Each sealed motor controller in a drone's booms is serviced through an opening in the belly, 26 × 130 mm with 6 mm corners. The opening needs a removable cover that keeps the boom's line and lets the controller breathe: it is 66 mm long, stands over the middle of the opening's length, to one side of its centre line, and gives off about 20 W in hover. The belly is almost flat, rising 0.9 mm from the middle to the opening's long edges. Two mounting blocks inside have their undersides 3.5 mm above the lowest line of the belly, 58 mm ahead of and behind the opening's centre, and take 2.2 mm tapping screws. Screw heads must not stand out into the air. It lives outdoors in dust and light rain. Four per aircraft, so 600 a year.

The cover is a slightly curved plate with two feet. At 600 a year a moulding tool is conceivable, but sintered PA12 needs none, nests well in the powder and leaves the shape free to change. It is painted like the boom.

The shell is 1.2 mm thick and follows the belly. At 25.2 × 129.2 mm it leaves a gap of 0.4 mm all round, so it lifts out without prising.

Two slots, 5 mm wide and as long as the controller at 66 mm, give about 650 mm² of open area below and beside it. They face down, so rain doesn't fall in, though spray still can.

An 8 mm boss at each end reaches up to the mounting block, so the screw clamps solid material and doesn't bend the shell. The head sits in a 4.8 mm recess, and the screw passes through a 2.5 mm hole.

CAD program (CadQuery, mm):

```python
"""Boom cover. Lies flush in the belly and lets air to a controller, which comes out through its opening.

z = 0 is the level of the boom's seam, 14 mm above the lowest line of the belly; x = y = 0 is the opening's centre.
"""

import math
import cadquery as cq

SEAM = 0.08  # half the glue line between two shells
HALF, BELLY, POWER = 26, -14, 2.6
ESC = (14, 66, 28)
VENT, VENT_PITCH = (5, 44), 9
ESC_BAY, COVER_SCREWS, COVER_SEAT, CLEAT_Z = (26, 130), (-58, 58), -12.1, (-10.5, -4.5)  # under each controller


def steps(start, end, count):
    return [start + (end - start) * k / count for k in range(count + 1)]


def oval_point(t, depth=0):
    """A point of a half section; t runs from the left seam (0) to the right one (1)."""
    across, up = math.cos(math.pi * t), math.sin(math.pi * t)
    r = (abs(across) ** POWER + abs(up) ** POWER) ** (-1 / POWER)
    height = -BELLY - SEAM
    x, z = HALF * r * across, -SEAM - height * r * up
    # the outward normal of the oval
    nx = math.copysign(abs(r * across) ** (POWER - 1), across) / HALF
    nz = -(abs(r * up) ** (POWER - 1)) / height
    length = math.hypot(nx, nz)
    return x - depth * nx / length, z - depth * nz / length


def oval_run(depth=0):
    return [oval_point(t, depth) for t in steps(0, 1, 24)]


outer, inner = oval_run(), oval_run(1.2)[::-1]
shell = (
    cq.Workplane("XZ")
    .spline(outer, parameters=list(range(len(outer))))
    .lineTo(*inner[0])
    .spline(inner, parameters=list(range(len(inner))))
    .close()
    .extrude(ESC_BAY[1] / 2, both=True)
)

outline = (
    cq.Workplane("XY")
    .rect(ESC_BAY[0] - 0.8, ESC_BAY[1] - 0.8)
    .extrude(-20)
    .edges("|Z")
    .fillet(5.6)
)
vents = cq.Workplane("XY").rarray(VENT_PITCH, 1, 2, 1).slot2D(ESC[1], VENT[0], 90).extrude(-20)

screws = [(0, y) for y in COVER_SCREWS]
bosses = cq.Workplane("XY", origin=(0, 0, CLEAT_Z[0])).pushPoints(screws).circle(8 / 2).extrude(-2.8)
seat = cq.Workplane("XY", origin=(0, 0, COVER_SEAT)).pushPoints(screws)
heads = seat.circle(4.8 / 2).extrude(-5)
holes = seat.circle(2.5 / 2).extrude(5)

cover = shell.intersect(outline).cut(vents).union(bosses).cut(heads).cut(holes)

result = cover
```
